Inside the base of a small robot arm, one part holds the waist bearings and hangs the waist motor. Datum: waist axis; z 0 is the top of the base's four ledges.

- Ledges: M4 threads at radius 75, at 45° and every 90°. The base's bore is 161 mm.
- Bearing carrier, below: 80 mm across, six M4 threads on a 72.5 mm circle. The upper bearing's outer ring, 65 mm across, ends at z 0 and must be held down; its inner ring turns freely.
- A 54 mm hub neck turns through the middle. Its 80 mm flange, and a stop pin at radius 48, pass over at z 5.5; the floor above is at z 10.5.
- Four M4 pillars hang at (±44, −26) and (±31, −64).
- An M4 stop screw stands at (0, 48) and takes 146 N sideways. A 4 mm switch barrel stands at (−56, 0).
- Tilting moment: 18 N m.
- Yearly need: 100. Dry interior.

A flat disc does all of this, so I laser-cut it from 4 mm aluminium 6061-T6 and drill the small holes in a jig. At 160.2 mm across it drops into the base with 0.4 mm all round.

The 61 mm centre hole clears the hub's neck by 3.5 mm and still overlaps the bearing's outer ring by 2 mm, so the disc itself traps that ring. Hub flange and stop pin pass only 1.5 mm above the top face. The screws of the carrier and the two inner pillars are therefore countersunk flush, and the outer pillars use the same kind. Those at the ledges lie further out and can have ordinary heads. The stop screw has its own M4 thread.

Six 24 mm windows take out 29 g. The weakest place is the 6.5 mm web between two of them, in line with a ledge screw. At 18 N m that screw sees up to 120 N, 18 mm away: 120 × 18 / 17.4 = 124 MPa, about half of yield.

The model, in CadQuery:

```python
"""Deck."""

import math
import cadquery as cq


def polar(r, angle, centre=(0, 0)):
    return centre[0] + r * math.cos(math.radians(angle)), centre[1] + r * math.sin(math.radians(angle))


def circle_of(d, count, first=0, centre=(0, 0)):
    """A bolt circle."""
    return [polar(d / 2, first + 360 * k / count, centre) for k in range(count)]


SENSOR_D = 4
CLEAR = {4: 4.5}  # clearance holes
PLAY = 0.1
DECK_T = 4
DECK_D = 160.2
DECK_HOLE = 61
DECK_SCREWS = circle_of(150, 4, 45)
DECK_WINDOWS = [polar(59, a) for a in (0, 30, 60, 120, 150, 270)]
PILLARS = [(-44, -26), (44, -26), (-31, -64), (31, -64)]
CARRIER_SCREWS = circle_of(72.5, 6)
STOP_R = 48
WAIST_SWITCH = (-56, 0)

deck = (
    cq.Workplane("XY")
    .circle(DECK_D / 2)
    .circle(DECK_HOLE / 2)
    .extrude(DECK_T)
    .faces(">Z")
    .workplane(origin=(0, 0, DECK_T))
    .pushPoints(DECK_WINDOWS)
    .hole(24)
    .pushPoints(DECK_SCREWS)
    .hole(CLEAR[4])
    .pushPoints(CARRIER_SCREWS + PILLARS)
    .cskHole(CLEAR[4], 2.24 * 4, 90)
    .pushPoints([(0, STOP_R)])
    .hole(4)  # M4
    .pushPoints([WAIST_SWITCH])
    .hole(SENSOR_D + PLAY)
)

result = deck
```
